Four folding arms on each survey drone, 80,000 a year in all, need a hand-turned lock that bridges the hinge and holds it without play against 5 N m about its pin, in damp air and down to -20 °C. Measured outward from the pin, the fixed fork ends at 17 mm and has a ridge above and below, each 18.8 mm wide, 32.6 mm across as far as 13.1 mm and falling from there by a 10 degree cone toward the tip, with a 6.5 degree ramp and a stop on its back; inboard of the ridges the fork is 28 mm round, and at 9 mm a sprung 3 mm ball stands out of it. The moving arm has a neck, 28 mm round, from 21 to 33 mm and an aluminium barrel, 31 mm in diameter, from 33 to 55 mm, with an O-ring at 43 mm for drag, and the lock must slide 21 mm outward along the arm to free the joint.

Damp would swell a nylon sleeve and spoil its fit, so I mould this one in glass-filled PBT and bore the inside afterwards for an accurate fit.

It is 42 mm long, and when locked it covers the ridges and 17 mm of the barrel. The bore is 31.1 mm. At -20 °C, 40 K x 31 mm x about 40 millionths per K takes 0.05 mm of the 0.1 mm play, so it still slides.

Two lugs at the mouth, 4 mm long and 56 degrees wide, pass between the ridges and turn behind them. The ramps pull the sleeve inward until its own 10 degree cone is tight. It meets the ridges 19 degrees before the stop, and that rest takes up wear: 5.1 mm of travel straight across the ramp x tan 6.5° x tan 10° = 0.10 mm in the radius.

Notches 8 degrees apart in the lugs catch the ball and stop it shaking loose. Ten shallow flutes outside give grip.

The part in build123d (millimetres):

```python
"""Lock sleeve. z = 0 is its mouth, which lies 8 mm outward from the hinge pin when locked."""

import math
from build123d import *

CUT = Mode.SUBTRACT
SIDES = (1, -1)
RIDGE_X = 12
RIDGE_D = 33
RIDGE_CONE = 10
SLEEVE_DRAW = 0.03
NOTCH_W = 1.7
NOTCH_PITCH = 8
SLEEVE_X, SLEEVE_L, SLEEVE_D, SLEEVE_BORE, SLEEVE_FLUTES = 8, 42, 36.4, 31.1, 10  # the bore still slides on the barrel in a frost
LUG_L = RIDGE_X - SLEEVE_X
LUG_R = 14.3
LUG_SPAN = 56


def tan(degrees):
    return math.tan(math.radians(degrees))


def polar(radius, degrees):
    return radius * math.cos(math.radians(degrees)), radius * math.sin(math.radians(degrees))


def turning(corners):
    """For each corner, counter-clockwise: its place, its radius and the directions into it and out of it."""
    if sum(a[0] * b[1] - a[1] * b[0] for a, b in zip(corners, [*corners[1:], corners[0]])) < 0:
        corners = corners[::-1]
    points = [Vector(c[0], c[1]) for c in corners]
    return [(p, c[2] if len(c) > 2 else 0, (p - points[k - 1]).normalized(), (points[(k + 1) % len(points)] - p).normalized())
            for k, (p, c) in enumerate(zip(points, corners))]


def outline(corners, plane=Plane.XY):
    """A sketch through corners (u, v) or (u, v, radius)."""
    arcs = []
    for p, radius, a, b in turning(corners):
        half = math.acos(max(-1, min(1, a.dot(b)))) / 2
        reach = radius * math.tan(half)
        arcs.append((p - a * reach, p + (b - a).normalized() * radius * (1 / math.cos(half) - 1), p + b * reach) if reach > 1e-6 else (p, p, p))
    edges = []
    for (start, middle, end), (following, _, _) in zip(arcs, [*arcs[1:], arcs[0]]):
        if (end - start).length > 1e-6:
            edges.append(Edge.make_three_point_arc(start, middle, end))
        if (following - end).length > 1e-6:
            edges.append(Edge.make_line(end, following))
    return Face(Wire(edges)).transform_shape(plane.reverse_transform)


def post(diameter, start, end, angle=0, plane=Plane.XY):
    """A round boss or core pin from start to end, narrowing by the draft angle."""
    base = Plane(plane.offset(start).origin, x_dir=plane.x_dir, z_dir=plane.z_dir * math.copysign(1, end - start))
    length = abs(end - start)
    return Solid.make_cone(diameter / 2, diameter / 2 - length * tan(angle), length, base) if angle else Solid.make_cylinder(diameter / 2, length, base)


def section(points):
    """The half section (radius, z) of a round piece."""
    return outline(points, Plane.XZ)


SLEEVE_MOUTH, SEAT_R = RIDGE_D + 0.3, RIDGE_D / 2 - SLEEVE_DRAW
SLEEVE_RELIEF = 0.9
NOTCH_R = math.sqrt(LUG_R ** 2 - NOTCH_W ** 2 / 4)
SLEEVE_INSIDE = [(SLEEVE_BORE / 2, SLEEVE_L), (SLEEVE_BORE / 2, LUG_L + (SEAT_R - SLEEVE_BORE / 2) / tan(RIDGE_CONE)),
                 (SEAT_R - SLEEVE_RELIEF * tan(RIDGE_CONE), LUG_L + SLEEVE_RELIEF), (SEAT_R, LUG_L + SLEEVE_RELIEF), (SEAT_R, LUG_L)]


def sleeve_blank():
    """The lock sleeve's outside; its z runs outward along the arm."""
    r = SLEEVE_D / 2
    with BuildPart() as sleeve:
        revolve(section([(0, 0), (r, 0), (r + 0.4, 1), (r, SLEEVE_L - 3), (r - 0.8, SLEEVE_L), (0, SLEEVE_L)]), Axis.Z)
        with PolarLocations(r + 4.1, SLEEVE_FLUTES):
            add(post(8.6, 9, SLEEVE_L + 1, -0.7), mode=CUT)
        lugs = [polar(30, side * LUG_SPAN / 2) for side in SIDES]
        with BuildSketch():
            Circle(SLEEVE_MOUTH / 2)
            with PolarLocations(0, 2):
                Polygon((0, 0), *lugs[::-1], align=None, mode=CUT)
            Circle(LUG_R)
            with Locations(Location(), Rot(0, 0, 180)), PolarLocations(NOTCH_R, round(LUG_SPAN / NOTCH_PITCH) + 1, -LUG_SPAN / 2, LUG_SPAN, endpoint=True):
                RegularPolygon(NOTCH_W / 2, 4)
        extrude(amount=LUG_L, mode=CUT)
    return sleeve.part


with BuildPart() as sleeve:
    add(sleeve_blank())
    revolve(section([(0, SLEEVE_L), *SLEEVE_INSIDE, (0, LUG_L)]), Axis.Z, mode=CUT)

result = sleeve.part
```
